A folding drone arm needs a fixed half for its joint, 1,200 a year, wet with spray and rinsing; x runs outward from the joint's face and z up from the arm's axis. Body plates at z = ±20 mm, which end at x = -16, each hold it with six M3 screws at x = -24, -44 and -64, y = ±15; the arm's 44 mm wide flange closes on the face up to z = 22; its knuckle, 26 mm wide with washers, turns on a 6 mm pin at x = 0, z = -25; a 10 mm wide latch hook turns on a 4 mm pin at x = -8, z = 27.5; and leads and a hose arrive through a 24 mm bore on the axis. The rotor lifts with 130 N, 536 mm from the face, and when the arm swings down its 24 mm wide tail strikes the underside at z = -20, 10 to 14 mm inboard of the pin, with up to 9 kN.

Thrust brings 130 x 0.536 = 70 N m. A block that fills the 40 mm between the plates turns this into 1.75 kN at each plate, 290 N a screw. The tail's blow brings more: 9 kN x 12 mm = 108 N m, so 2.7 kN at each plate and 450 N a screw. An M3 screw in A2-70 yields in shear at about 1.3 kN, so six a plate still do. I mill it from 6061-T6 and anodise it; the threads, pin holes and flat face need machining anyway.

Behind the 13 mm flange a 22 mm channel leaves two rails, each 8 mm wide and centred on its screws. Leads run through the channel into the body, and windows lighten the rails. The 24 mm bore is bevelled by 1.8 mm at the face, where the leads bend.

The hinge ears stand 26.2 mm apart, 0.2 mm more than knuckle and washers. Each is 8.9 mm thick with 3 mm beside the pin, so 9 kN averages 84 MPa there. The tail lands on about 4 x 24 mm: 94 MPa. Two upper ears, 10.4 mm apart, guide the hook.

The model, in build123d:

```python
"""Joint root."""

from build123d import *

PITCH = {3: 0.5, 4: 0.7, 5: 0.8}
PLATE_GAP = 40
ROOT_L, ROOT_W, ROOT_FLANGE_T = 71, 38, 13
FLANGE_W, FLANGE_TOP = 44, 22
CHANNEL_W, CHANNEL_END = 22, -16
ROOT_WINDOW_X, ROOT_WINDOW = -43, (44, 16)
ROOT_SCREW_X, ROOT_SCREW_Y, ROOT_TAP = (-64, -44, -24), 15, 8
ROOT_RECESS, ROOT_RECESS_DEPTH = (-10, -3, -13, 15), 2.5
WIRE_BORE, WIRE_BORE_L, WIRE_BORE_BEVEL = 24, 24, 1.8
HINGE_Z, HINGE_D, EAR_R = -25, 6, 6
EAR_GAP = 26.2
KNUCKLE_ROOM = 10
LUG_BLEND = 3.2
LATCH_Z = 27.5
HOOK_X = -8
LATCH_W = 20
LATCH_GAP = 10.4
LATCH_EYE_R = 4.5
LATCH_PIVOT_D = 4
UP = (Align.CENTER, Align.CENTER, Align.MIN)
DOWN = (Align.CENTER, Align.CENTER, Align.MAX)
X, Y, Z = Vector(1, 0, 0), Vector(0, 1, 0), Vector(0, 0, 1)


def span(x0, x1, y0, y1, radius=0, mode=Mode.ADD):
    """A rectangle by its sides."""
    with Locations(((x0 + x1) / 2, (y0 + y1) / 2)):
        if radius:
            RectangleRounded(x1 - x0, y1 - y0, radius, mode=mode)
        else:
            Rectangle(x1 - x0, y1 - y0, mode=mode)


def outline(*corners, mode=Mode.ADD):
    """A polygon; a third number rounds that corner."""
    points = [c[:2] for c in corners]
    if sum(a[0] * b[1] - a[1] * b[0] for a, b in zip(points, points[1:] + points[:1])) < 0:
        points.reverse()
    with BuildSketch(mode=Mode.PRIVATE) as shape:
        Polygon(*points, align=None)
        for corner in corners:
            if len(corner) == 3:
                fillet(nearest(shape, corner[:2]), corner[2])
    add(shape.sketch_local, mode=mode)


def nearest(sketch, *points):
    return [sketch.vertices().sort_by_distance((*point, 0))[0] for point in points]


def boss(start, way, diameter, length, mode=Mode.ADD):
    with Locations(Plane(start, z_dir=way)):
        Cylinder(diameter / 2, length, align=UP, mode=mode)


def bore(mouth, way, diameter, depth, lead_in=0):
    boss(mouth, way, diameter, depth, Mode.SUBTRACT)
    if lead_in:
        with Locations(Plane(mouth, z_dir=way)):
            Cone(diameter / 2 + lead_in, diameter / 2, lead_in, align=UP, mode=Mode.SUBTRACT)


def cross_hole(x, z, diameter, length=60):
    bore((x, -length / 2, z), Y, diameter, length)


def tapped(mouth, way, size, depth):
    """A blind thread, with its core hole three pitches deeper."""
    bore(mouth, way, size, depth)
    bore(mouth, way, size - PITCH[size], depth + 3 * PITCH[size])


ear_top, ear_bottom = HINGE_Z + EAR_R - 0.5, HINGE_Z - EAR_R
with BuildPart() as root:
    with BuildSketch(Plane.XZ):  # the rails between the plates
        span(-ROOT_L, -ROOT_FLANGE_T, -PLATE_GAP / 2, PLATE_GAP / 2)
        with Locations((ROOT_WINDOW_X, 0)):
            SlotOverall(*ROOT_WINDOW, mode=Mode.SUBTRACT)
    extrude(amount=ROOT_W / 2, both=True)
    with BuildSketch(Plane.XZ):  # flange and hinge ears
        outline((-ROOT_FLANGE_T, FLANGE_TOP), (-ROOT_FLANGE_T, HINGE_Z + 2), (-EAR_R, ear_bottom, 4), (0, ear_bottom), (0, FLANGE_TOP))
        outline((-1, ear_bottom), (EAR_R, ear_bottom, 1), (EAR_R, ear_top, EAR_R), (-1, ear_top))
    extrude(amount=FLANGE_W / 2, both=True)
    with BuildSketch(Plane.XZ):  # ears for the hook
        span(HOOK_X - LATCH_EYE_R, HOOK_X + LATCH_EYE_R, FLANGE_TOP, LATCH_Z)
        with Locations((HOOK_X, LATCH_Z)):
            Circle(LATCH_EYE_R)
    extrude(amount=LATCH_W / 2, both=True)
    with Locations((HOOK_X, 0, FLANGE_TOP)):
        Box(ROOT_FLANGE_T, LATCH_GAP, 12, align=UP, mode=Mode.SUBTRACT)
    with BuildSketch():  # wire channel
        span(-ROOT_L - 10, CHANNEL_END, -CHANNEL_W / 2, CHANNEL_W / 2, 6.5)
    extrude(amount=PLATE_GAP / 2, both=True, mode=Mode.SUBTRACT)
    with BuildSketch(Plane.XY.offset(HINGE_Z + EAR_R + 0.5)):  # room for the arm's knuckle
        span(-KNUCKLE_ROOM, 15, -EAR_GAP / 2, EAR_GAP / 2, LUG_BLEND)
    extrude(amount=-15, mode=Mode.SUBTRACT)
    with Locations((-KNUCKLE_ROOM, 0, -PLATE_GAP / 2)):  # the face that the knuckle's tail lands on
        Box(KNUCKLE_ROOM, EAR_GAP, 15, align=DOWN, mode=Mode.SUBTRACT)
    with BuildSketch(Plane.XZ.offset(FLANGE_W / 2 - ROOT_RECESS_DEPTH), Plane.XZ.offset(-FLANGE_W / 2)):
        span(*ROOT_RECESS, 1.6)
    extrude(amount=ROOT_RECESS_DEPTH, mode=Mode.SUBTRACT)
    bore((0, 0, 0), -X, WIRE_BORE, WIRE_BORE_L, WIRE_BORE_BEVEL)
    cross_hole(0, HINGE_Z, HINGE_D)
    cross_hole(HOOK_X, LATCH_Z, LATCH_PIVOT_D)
    for x in ROOT_SCREW_X:
        for y in (-ROOT_SCREW_Y, ROOT_SCREW_Y):
            for side in (1, -1):
                tapped((x, y, side * PLATE_GAP / 2), -side * Z, 3, ROOT_TAP)

result = root.part
```
